This plate closes the outer end of a linear module's idler head and is what the belt is tensioned against. Positions are from the head's centre line and underside.

- Head: 80 × 80 mm with upper edges bevelled 4 mm; the plate must not stand out beyond it.
- Four M6 cap screws pass through plate and head into the module, at ±32.5 mm, 9 and 67 mm up. In a crash each carries 2.9 kN.
- Two M6 cap screws at ±30.5 mm, 41 mm up, draw the pulley's axle toward the plate. Together they carry up to 4,000 N. Behind them the head has a slot 72 mm wide and 20.3 mm high, and a pulley window 52 mm wide and 72 mm high, both centred 41 mm up.
- No screw head may stand proud.
- Room outward: 20 mm. Dusty hall.
- 800 are needed each year.

Six screw heads have to disappear into the plate, and enough metal must stay under them. An M6 cap head is 6 mm high, so the counterbores are 6.5 mm deep. At 12 mm thickness 5.5 mm remain below.

The worst load is 2.9 kN on a corner screw. Sheared out around its 10 mm head, that is 2,900 / (π × 10 × 5.5) = 17 MPa. The tension screws make 12 MPa in the same way, but they also bend the plate, as the head is open behind it. Beside the slot 4 mm of side wall is left, and each screw pulls with 2,000 N at 7.5 mm from the middle of that wall: 15,000 N mm. A strip as high as the slot, less the 11 mm counterbore, has a section modulus of 9.3 × 12² / 6 = 223 mm³, so it sees 67 MPa. 6061-T6 yields at about 240 MPa, so 12 mm has strength to spare.

The outline repeats the head's, bevels included, so no edge catches a sleeve. I mill it from 6061-T6 plate: outline and all six stepped holes come in one set-up, and the second only faces the back. It is tumbled, then powder-coated.

CAD program (CadQuery, mm):

```python
"""Tension plate, lying on its inner face: Y is the height above the head's underside, and Z points outward."""

import cadquery as cq

CLEAR = {3: 3.4, 4: 4.5, 5: 5.5, 6: 6.6, 8: 9}
COUNTERBORE = {3: 6.2, 4: 7.8, 5: 9.5, 6: 11, 8: 14}
X_SIZE = 80
X_BEVEL = 4
X_HALF = X_SIZE / 2
X_PORTS = [(y, z) for y in (-32.5, 32.5) for z in (9, 67)]  # screw ports
TENSION_PLATE = 12
TENSION_SINK = 6.5
AXIS_Z = 41
TENSION_Y = 30.5
BOTH = (-1, 1)


def both_sides(half):
    """An outline from its right half."""
    return [*half, *((-u, v) for u, v in reversed(half) if u)]


def x_outline():
    """The square of a base module, bevelled along its upper edges."""
    points = both_sides([(X_HALF, 0), (X_HALF, X_SIZE - X_BEVEL), (X_HALF - X_BEVEL, X_SIZE)])
    return cq.Sketch().polygon([*points, points[0]]).vertices().fillet(1.5).reset()


TENSION_BOLTS = [(side * TENSION_Y, AXIS_Z) for side in BOTH]

result = (
    cq.Workplane("XY")
    .placeSketch(x_outline())
    .extrude(TENSION_PLATE)
    .faces(">Z")
    .workplane(origin=(0, 0, TENSION_PLATE))
    .pushPoints(X_PORTS + TENSION_BOLTS)
    .cboreHole(CLEAR[6], COUNTERBORE[6], TENSION_SINK)
)
```
